A robot arm's turret turns on the base and carries the shoulder. Sizes are in mm from the vertical axis and the turret's underside.
- Below: a reducer case, spigot Ø372, M16 threads on Ø414 at 15° pitch, screwed from above. It brings up to 7.8 kN m.
- End stop: a lever on the base, reaching in to radius 263, between 6.5 and 31 below the underside. The turret must push it, with up to 28 kN m about the axis in an overrun.
- Shoulder axis: 312 ahead, 388 up. Reducer face 72 to the left, spigot Ø326, twenty M12 on Ø358, 11 kN m peak. Coaxial motor, face 20 to the right, spigot Ø114.3, four M12 on Ø200.
- Arm on the shoulder: swings from 60° behind upright to 76° ahead, and must be stopped 2° past each end. Its stop faces stand 48° ahead of its length and 34° behind it. They meet rubber buffers 54 x 15 with M10 studs, 258 from the shoulder axis and 36 to the left.
- Turning motor, same flange: upright, 180 from the axis, face 148 up. Inside the turret its Ø66 pinion drives a Ø306 wheel on the axis, 68 to 92 up.
- Spring cylinder Ø292: swings on two Ø45 pins 395 behind and 388 up, centred 160 to the left, 308 across its washers. It pulls with 29.3 kN.
- A 100 x 125 x 12 lip seal round the central cable tube.
- 3,000 a year.

Five machined interfaces on different sides and a pull of 29 kN between shoulder and cylinder call for one casting. I use ductile iron, because the ears and the stop see shocks.

A round skirt sits on the reducer under an 18 mm deck. Thirteen M16 go down through it; the other places lie under the pedestal, the motor, an ear or a rib between the ears, but for one that is left free 48 beside the pedestal. At about 130 kN each they hold 13 · 130 · 0.15 · 0.207 = 52 kN m, well over the drive's 7.8. A nose under the skirt's edge pushes the lever.

The pedestal that carries the shoulder's cheek is hollow and open to the right, so its core is well supported and easy to clear. Two ears of 24 mm hold the cylinder, and two ribs under it tie them together. With its bosses each ear is about 30 mm thick at the pin, so half the pull gives 14,650 / (45 · 30) = 11 MPa. The bosses are faced inside to leave 0.5 mm of side play in all.

The model, in CadQuery:

```python
"""Turret. z counts from the floor, 282 below the turret's underside; -y is ahead and +x is left. J1 is the vertical axis, J2 the shoulder's."""

import math
import cadquery as cq


def polar(r, angle, at=(0, 0)):
    return at[0] + r * math.cos(math.radians(angle)), at[1] + r * math.sin(math.radians(angle))


def ring(r, count, first=0, at=(0, 0), omit=()):
    return [polar(r, first + 360 * k / count, at) for k in range(count) if k not in omit]


def rect(u0, v0, u1, v1, r=0):
    return [(u0, v0, r), (u1, v0, r), (u1, v1, r), (u0, v1, r)]


def grid(us, vs):
    return [(u, v) for u in us for v in vs]


PITCH = {4: 0.7, 5: 0.8, 6: 1, 8: 1.25, 10: 1.5, 12: 1.75, 16: 2, 27: 2}  # M27 is the fine thread
CLEAR = {4: 4.5, 5: 5.5, 6: 6.6, 8: 9, 10: 11, 12: 13.5, 16: 17.5, 20: 24}
COUNTERBORE = {6.6: 11, 9: 15, 11: 18, 13.5: 20, 17.5: 26, 24: 40}

SHOULDER = (-312, 670)  # J2 ahead of J1 and over the floor
CENTRE = (0, 0)
STOCK = 3  # on the machined faces of castings
LEAD = 0.8  # lead-in of bored seats
BREAK, RIM_BREAK = 0.4, 0.8  # chamfers where a hand meets a cut edge: on holes and sheet, and round the machined faces of castings
MOTOR_SPIGOT, MOTOR_CIRCLE = 114.3, 200
J1_REDUCER_RIM, J1_REDUCER_PILOT = 225, 186
J2_REDUCER_PILOT = 163


def faced(r, level):
    """The rim of a round face, cast with a chamfer that is deeper than its stock."""
    return [(r, level - RIM_BREAK), (r - STOCK - RIM_BREAK, level + STOCK)]


def motor_screws(at):
    return ring(MOTOR_CIRCLE / 2, 4, 45, at)


J1_CASE_SCREWS = ring(207, 24, 7.5, omit=(5, 6, 9, 10, 11, 14, 15, 16, 17, 18, 19))
J2_CASE_SCREWS = ring(179, 20, 9)


def around(at, places):
    return [(at[0] + u, at[1] + v) for u, v in places]


CLAMP_SPAN = 92
CLAMP_FEET = (-CLAMP_SPAN / 2, CLAMP_SPAN / 2)
J1_FACE = 282  # the turret's underside
BUFFER_HEIGHT = 15
STOP_NOSE = [(-9, -320, 4), (9, -320, 4), (38, -245), (-38, -245)]
TUBE = 100
DECK, DECK_UNDER, DECK_R = 396, 378, 295
J2_FACE, J2_MOTOR_FACE, SHROUD = 72, -20, -128
J1_MODULE, J1_TEETH = 3, (20, 100)
J1_MOTOR_ANGLE, J1_MOTOR_FACE = 150, 430
J1_MOTOR_AT = polar(J1_MODULE * sum(J1_TEETH) / 2, J1_MOTOR_ANGLE)
SKIRT = [(0, J1_FACE - STOCK), (262, J1_FACE - STOCK, 4), (266, 312, 20), (DECK_R - 3, 368, 4), (DECK_R, 372, 4), (DECK_R, DECK, 7), (0, DECK)]
J1_RECESS = J1_REDUCER_RIM + 4
SKIRT_ROOM = [(0, 270), (183, 270), (183, 304), (191, 310, 4), (190, DECK_UNDER, 14), (0, DECK_UNDER)]
HEAD_ROOM = [(0, DECK - 3), (12, DECK - 3), (15, DECK), (15, 450), (0, 450)]  # over each J1 screw; its cone stays as the counterbore's chamfer
SKIRT_POCKETS = (*range(-135, -74, 15), *range(-17, 210, 15))
COLLAR_POCKETS = (-68, -54)
CHEEK = [(0, SHROUD), (196, SHROUD, 8), (205, 30, 100), *faced(205, J2_FACE), (0, J2_FACE + STOCK)]
CHEEK_SHROUD = [(0, -140), (181, -140), (174, J2_MOTOR_FACE + 2, 16), (128, J2_MOTOR_FACE + 2), (122, J2_MOTOR_FACE - STOCK), (0, J2_MOTOR_FACE - STOCK)]
CHEEK_RIB = (370, 60)  # feeds the motor's pad from the rim as they freeze
CHEEK_ROOM = [(0, 3), (167, 3, 4), (167, 44), (160, 50), (160, 90), (0, 90)]
PEDESTAL = [(-478, 570), (-335, 400, 200), (-262, 330), (-200, 330), (-200, 385), (-78, 385), (-128, 640)]
PEDESTAL_ROOM = [(-272, 404, 14), (-106, 404, 14), (-136, 570, 14), (-205, 492, 80), (-330, 462, 14)]  # the thick front wall feeds the cheek as it freezes
TRUNNION, BALANCER_X, EAR_GAP, EAR_THICK = (395, 670), 160, 156, 24
EAR = [(20, 372, 5), (330, 372, 14), (372, 560, 200), (484, 650, 62), (420, 752, 62), (20, 596, 14)]
EAR_FACES = (BALANCER_X - EAR_GAP - EAR_THICK - 4, BALANCER_X + EAR_GAP + EAR_THICK + 4)
EAR_OUTSIDE = BALANCER_X + EAR_GAP + EAR_THICK
TRUNNION_FACE, THRUST_WASHER = 152, (45.5, 72, 2)  # the balancer swings between two bronze washers on machined bosses
THRUST_FACES = [BALANCER_X + s * (TRUNNION_FACE + THRUST_WASHER[2] + 0.25) for s in (-1, 1)]
EAR_HOLES, EAR_HOLDER = [(175, 530), (229, 530)], (70, 436)
SADDLES, SADDLE_SEAT = ((214, 452, 520), (296, 478, 578)), 150  # ribs that tie the ears to each other and to the deck: place, and height at the middle and the ends
EAR_GUSSET = [(222, 385), (330, 385), (330, 516), (306, 516, 10), (222, 404)]  # behind the guard
GUARD_SCREWS = grid((EAR_OUTSIDE - EAR_THICK / 2,), (440, 495))
PIN = 45
PIN_SCREWS = ring(32, 4, 45)
STOP_X, STOP_R = 36, 258
J2_RANGE = (-60, 76)  # forward from upright
LUG_ANGLES = (48, -34)  # the lower arm's stop faces, forward from its length
STOP_ANGLES = (LUG_ANGLES[0] + J2_RANGE[1] + 2, LUG_ANGLES[1] + J2_RANGE[0] - 2)
RIM_ANGLES = (34, 51, 68, 102)  # round the cheek, forward from upright
TURRET_CLAMP, CLAMP_TURN, DECK_HOLDER = (225, -62), 55, (-228, -58)
J1_GREASE, J2_GREASE = [(110, 95), (-135, -45)], around(SHOULDER, [(0, 145), (0, -145)])
DRAINS = [(180, 268), (290, 130), (290, 268), (125, 280)]  # in the cradle's floor
SEAL = (TUBE, 125, 12)  # lip seal on the cable tube
PLANES = {"X": "YZ", "Y": "XZ", "Z": "XY"}


def spot(axis, level, at=CENTRE):
    u, v = at
    return {"X": (level, u, v), "Y": (u, level, v), "Z": (u, v, level)}[axis[-1]]


def seat(way, level, at=CENTRE):
    """The place of what stands on a face, with its z out of the face."""
    normal = spot(way, -1 if way[0] == "-" else 1)
    return cq.Location(cq.Plane(spot(way, level, at), spot(way, 0, (1, 0)), normal))


def turn(angle):
    return cq.Location((0, 0, 0), (0, 0, 1), angle)


def copies(tool, places):
    return cq.Workplane().newObject([tool.val().moved(place) for place in places])


def corners(points):
    """Each corner of an outline as one point, or as the start, middle and end of its arc."""
    flat, out = [cq.Vector(*p[:2]) for p in points], []
    for a, b, c, p in zip(flat[-1:] + flat, flat, flat[1:] + flat[:1], points):
        if len(p) < 3 or not p[2]:
            out.append([b])
            continue
        u, v = (a - b).normalized(), (c - b).normalized()
        half = u.getAngle(v) / 2
        reach = p[2] / math.tan(half)
        out.append([b + u * reach, b + (u + v).normalized() * (p[2] / math.sin(half) - p[2]), b + v * reach])
    return [[(q.x, q.y) for q in corner] for corner in out]


def outline(workplane, points):
    """Draws a closed outline; the third number of a point rounds its corner."""
    turns = corners(points)
    drawn = workplane.moveTo(*turns[0][-1])
    for here, after in zip(turns, turns[1:] + turns[:1]):
        if math.dist(here[-1], after[0]) > 1e-6:
            drawn = drawn.lineTo(*after[0])
        if len(after) == 3:
            drawn = drawn.threePointArc(after[1], after[2])
    return drawn.close()


def slab(axis, start, end, points, edge=0):
    """Extrudes an outline; edge rounds both its rims."""
    depth = start - end if axis == "Y" else end - start
    solid = outline(cq.Workplane(PLANES[axis], origin=spot(axis, start)), points).extrude(depth)
    return solid.faces("|" + axis).edges().fillet(edge) if edge else solid


def spun(profile, angle=360):
    """Revolves an outline of (radius, level) about z."""
    return outline(cq.Workplane("XZ"), profile).revolve(angle, (0, 0, 0), (0, 1, 0))


def barrel(axis, profile, at=CENTRE):
    """Revolves an outline of (radius, level) about an axis."""
    return copies(spun(profile), [seat(axis, 0, at)])


def boss(axis, start, end, r, at=CENTRE):
    return cq.Workplane(PLANES[axis], origin=spot(axis, start, at)).circle(r).extrude(end - start)


def faced_boss(way, level, height, r, at):
    return copies(spun([(0, -height), (r, -height), *faced(r, 0), (0, STOCK)]), [seat(way, level, at)])


def land(way, level, at, r, cored=0):
    """Cuts a faced ring."""
    return copies(spun([(cored, 0), (r, 0), (r, STOCK + 0.5), (cored, STOCK + 0.5)]), [seat(way, level, at)])


def bore(way, level, at, r, height):
    """Cuts a bore with a floor and a lead-in chamfer."""
    profile = [(0, 0), (r, 0), (r, height - LEAD), (r + LEAD + 0.5, height + 0.5), (0, height + 0.5)]
    return copies(spun(profile), [seat(way, level, at)])


def core_drill(d):
    return round(d - PITCH[d] + 0.01, 1)


def countersink(d):
    return [(d / 2 + BREAK + 0.5, 0.5), (d / 2, -BREAK)]


def drilled(d, depth, thread=0, sink=0, broken=False):
    """The shape of a hole. Holes that stay open to the hand are broken: their mouths are countersunk."""
    runs = [(COUNTERBORE[d], sink)] if sink else []
    runs += [(d, thread), (core_drill(d), depth)] if thread else [(d, depth)]
    wall = [p for (w, z), (_, above) in zip(runs, [(0, -0.5), *runs]) for p in ((w / 2, -above), (w / 2, -z))]
    mouth = countersink(runs[0][0]) if broken else wall[:1]
    return spun([(0, 0.5), *mouth, *wall[1:], (0, -depth - 0.18 * runs[-1][0])])


def tap(d, thread, broken=False):
    """A tapped hole, drilled three pitches deeper than the thread."""
    return drilled(d, thread + 3 * PITCH[d], thread, broken=broken)


def tapped(way, level, places, d, thread, broken=False):
    return copies(tap(d, thread, broken), [seat(way, level, at) for at in places])


def cleared(way, level, places, d, depth, sink=0, broken=False):
    return copies(drilled(CLEAR[d], depth, sink=sink, broken=broken), [seat(way, level, at) for at in places])


def gauge_hole(way, level, at):
    """One of a pair across a joint: a two-pin gauge drops into both at the axis's zero, for mastering"""
    return copies(drilled(6, 6), [seat(way, level, at)])


def radial(angle, r, ahead=0, at=CENTRE):
    """(y, z) at r from J2, angle forward from upright, and a little further on along the tangent."""
    return polar(ahead, 180 + angle, polar(r, 90 + angle, at))


def stop_seat(k):
    """The seat of the front (0) or rear (1) J2 buffer."""
    s = (1, -1)[k]
    origin = spot("X", STOP_X, radial(STOP_ANGLES[k], STOP_R, s * BUFFER_HEIGHT, SHOULDER))
    return cq.Location(cq.Plane(origin, (1, 0, 0), spot("X", 0, radial(STOP_ANGLES[k], 0, -s))))


def rim_seats():
    return [
        cq.Location(cq.Plane(spot("X", J2_FACE - 10, radial(a, 205, at=SHOULDER)), (1, 0, 0), spot("X", 0, radial(a, 1))))
        for a in RIM_ANGLES
    ]


# The cheek on its pedestal, rounded where they meet
part = (
    barrel("X", CHEEK, SHOULDER)
    .union(slab("X", -116, 66, PEDESTAL, 22))
    .edges(cq.selectors.BoxSelector((-130, -530, 450), (80, -90, 645), boundingbox=True))
    .fillet(5)
)

front, rear = STOP_ANGLES
front_stop = [radial(front, 180, BUFFER_HEIGHT, SHOULDER), (*radial(front, 296, BUFFER_HEIGHT, SHOULDER), 12), (-440, 435, 120), (-270, 372), (-270, 480)]
rear_stop = [radial(rear, 180, -BUFFER_HEIGHT, SHOULDER), (*radial(rear, 292, -BUFFER_HEIGHT, SHOULDER), 9), (-40, 590, 20), (-150, 510)]
part = (
    part.union(slab("X", 2, 69, front_stop, 7))
    .union(slab("X", 4, 64, rear_stop, 7))
    .union(spun(SKIRT))
)

# The dog under the front of the skirt, and the pocketed collar over it
dog = spun([(234, 254, 4), (257, 254, 4), (260, 290), (232, 290)], 78)
collar = spun([(224, 390), (284, 390), (278, 438, 8), (226, 438, 8)], 40)
panel = spun([(268, 328, 3), (300, 328), (300, 362), (281, 362, 3)], 30)
part = (
    part.union(copies(dog, [turn(-136)]))
    .union(slab("Z", 254, 290, STOP_NOSE, 2))
    .union(copies(collar, [turn(-86)]))
    .cut(copies(slab("X", 236, 330, rect(-22, 313, 22, 366, 8), 6), [turn(a) for a in SKIRT_POCKETS]))
    .cut(copies(slab("X", 236, 330, rect(-24, DECK + 3, 24, 470, 8), 6), [turn(a) for a in COLLAR_POCKETS]))
    .cut(copies(panel, [turn(-61)]))  # shallow panel between the pockets
)

# The balancer's cradle
left, right = BALANCER_X - EAR_GAP, BALANCER_X + EAR_GAP
part = (
    part.union(slab("Z", 372, DECK, [(left - 12, 24), (220, 24), (268, -80), (right + 16, 24), (right + 16, 322), (left - 12, 322)]))
    .union(slab("X", EAR_OUTSIDE - EAR_THICK, EAR_OUTSIDE, EAR, 4))
    .union(slab("X", left - EAR_THICK, left, [(90, 372, 5), *EAR[1:-1], (170, 655, 60)], 4))
)
for y, low, high in SADDLES:
    saddle = [(left - 10, 385), (right + 10, 385), (right + 10, high), (BALANCER_X + 66, low, SADDLE_SEAT), (BALANCER_X - 66, low, SADDLE_SEAT), (left - 10, high)]
    part = part.union(slab("Y", y, y + EAR_THICK, saddle))
part = part.union(slab("Y", EAR[0][0] + 1, EAR[0][0] + 1 + EAR_THICK, EAR_GUSSET))
for way, level in zip(("-X", "+X"), EAR_FACES):
    part = part.union(faced_boss(way, level, 10, 48, TRUNNION))
part = part.union(boss("X", THRUST_FACES[0] - 10, THRUST_FACES[0] + STOCK, THRUST_WASHER[1] / 2 - 1, TRUNNION))
part = part.union(boss("X", THRUST_FACES[1] - STOCK, THRUST_FACES[1] + 10, THRUST_WASHER[1] / 2 - 1, TRUNNION))

# The J1 motor's pad, with stock and a cast chamfer on its face
motor_pad = (
    slab("Z", 385, J1_MOTOR_FACE + STOCK, [(*p, 22) for p in ring(128, 4, 45, J1_MOTOR_AT)])
    .faces(">Z")
    .edges()
    .chamfer(STOCK + RIM_BREAK)
)
cheek_rib = rect(
    SHOULDER[0] - CHEEK_RIB[0] / 2, SHOULDER[1] - CHEEK_RIB[1] / 2, SHOULDER[0] + CHEEK_RIB[0] / 2, SHOULDER[1] + CHEEK_RIB[1] / 2, 3
)

# The rooms inside
part = (
    part.union(motor_pad)
    .cut(spun(SKIRT_ROOM))
    .cut(slab("X", -140, 42, PEDESTAL_ROOM, 10))
    .cut(copies(slab("X", 150, 250, rect(-11, 316, 11, 366, 8), 6), [turn(a) for a in (-60, -45, -30)]))
    .cut(barrel("X", CHEEK_SHROUD, SHOULDER))
    .union(slab("X", J2_MOTOR_FACE - STOCK, 0, cheek_rib))
    .cut(barrel("X", CHEEK_ROOM, SHOULDER))
    .cut(boss("X", -40, 20, 54, SHOULDER))
    .cut(boss("X", -60, 380, PIN / 2 - STOCK, TRUNNION))
    .cut(boss("Z", 340, 440, 40, J1_MOTOR_AT))
    .cut(boss("Z", 370, 400, 55))
    .cut(copies(spun(HEAD_ROOM), [cq.Location((u, v, 0)) for u, v in J1_CASE_SCREWS]))
)

# Machined faces and seats
case_rim = spun([(0, 0.5), *countersink(2 * J1_RECESS), (0, -BREAK)])
part = (
    part.cut(land("-Z", J1_FACE, CENTRE, J1_RECESS, 176))  # J1 case face
    .cut(copies(case_rim, [seat("-Z", J1_FACE - STOCK)]))  # rim of the J1 case face
    .cut(bore("-Z", J1_FACE + 28, CENTRE, J1_REDUCER_PILOT, 28))  # J1 case pilot
    .cut(land("+Z", J1_MOTOR_FACE, J1_MOTOR_AT, 124, 36))  # J1 motor face
    .cut(bore("+Z", J1_MOTOR_FACE - 6, J1_MOTOR_AT, MOTOR_SPIGOT / 2, 6))  # J1 motor pilot
    .cut(bore("-Z", DECK_UNDER + SEAL[2], CENTRE, SEAL[1] / 2, SEAL[2]))  # lip seal seat
    .cut(land("+X", J2_FACE, SHOULDER, 208, 156))  # J2 case face
    .cut(bore("+X", J2_FACE - 28, SHOULDER, J2_REDUCER_PILOT, 28))  # J2 case pilot
    .cut(land("-X", J2_MOTOR_FACE, SHOULDER, 130, 50))  # J2 motor face
    .cut(bore("-X", J2_MOTOR_FACE + 25, SHOULDER, MOTOR_SPIGOT / 2, 25))  # J2 motor pilot
    .cut(land("-X", EAR_FACES[0], TRUNNION, 54))  # trunnion faces
    .cut(land("+X", EAR_FACES[1], TRUNNION, 54))
    .cut(land("+X", THRUST_FACES[0], TRUNNION, 37))  # thrust faces
    .cut(land("-X", THRUST_FACES[1], TRUNNION, 37))
    .cut(bore("-X", EAR_FACES[0] + 34, TRUNNION, PIN / 2, 34))  # trunnion bores
    .cut(bore("+X", EAR_FACES[1] - 34, TRUNNION, PIN / 2, 34))
)

holes = (
    cq.Workplane()
    .add(tapped("+Z", DECK, J1_GREASE, 8, 21))  # J1 grease ports
    .add(tapped("-X", J2_MOTOR_FACE + 2, J2_GREASE, 8, 24))  # J2 grease ports
    .add(cleared("+Z", DECK, J1_CASE_SCREWS, 16, DECK - J1_FACE + 1, 44))  # J1 case screws
    .add(tapped("+Z", J1_MOTOR_FACE, motor_screws(J1_MOTOR_AT), 12, 22))  # J1 motor screws
    .add(tapped("+X", J2_FACE, around(SHOULDER, J2_CASE_SCREWS), 12, 26))  # J2 case screws
    .add(tapped("-X", J2_MOTOR_FACE, motor_screws(SHOULDER), 12, 27))  # J2 motor screws
    .add(tapped("-X", EAR_FACES[0], around(TRUNNION, PIN_SCREWS), 6, 14))  # trunnion screws
    .add(tapped("+X", EAR_FACES[1], around(TRUNNION, PIN_SCREWS), 6, 14))
    .add(tapped("+Z", DECK, [polar(u, CLAMP_TURN, TURRET_CLAMP) for u in CLAMP_FEET], 6, 14))  # clamp screws
    .add(cleared("+Z", DECK, DRAINS, 8, 25, broken=True))  # drain holes
    .add(tapped("+Z", DECK, [DECK_HOLDER], 8, 15))  # holder stud
    .add(tapped("+X", EAR_OUTSIDE, EAR_HOLES, 8, EAR_THICK + 3, broken=True))  # accessory holes
    .add(tapped("-X", 2 * BALANCER_X - EAR_OUTSIDE, EAR_HOLES, 8, EAR_THICK + 3, broken=True))
    .add(tapped("+X", EAR_OUTSIDE, [EAR_HOLDER], 8, 15))  # ear holder stud
    .add(tapped("-Y", EAR[0][0], GUARD_SCREWS, 8, 16))  # guard screws
    .add(tapped("-Y", -265, grid((-12, 12), (299,)), 8, 14))  # accessory holes
    .add(gauge_hole("-X", -264, (0, 296)))
    .add(gauge_hole("-Y", SHOULDER[0] - 205, (50, SHOULDER[1])))
)

result = (
    part.cut(holes)
    .cut(copies(tap(10, 18), [stop_seat(0), stop_seat(1)]))  # buffer studs
    .cut(copies(tap(6, 9, broken=True), rim_seats()))  # limit switch holes
)
```
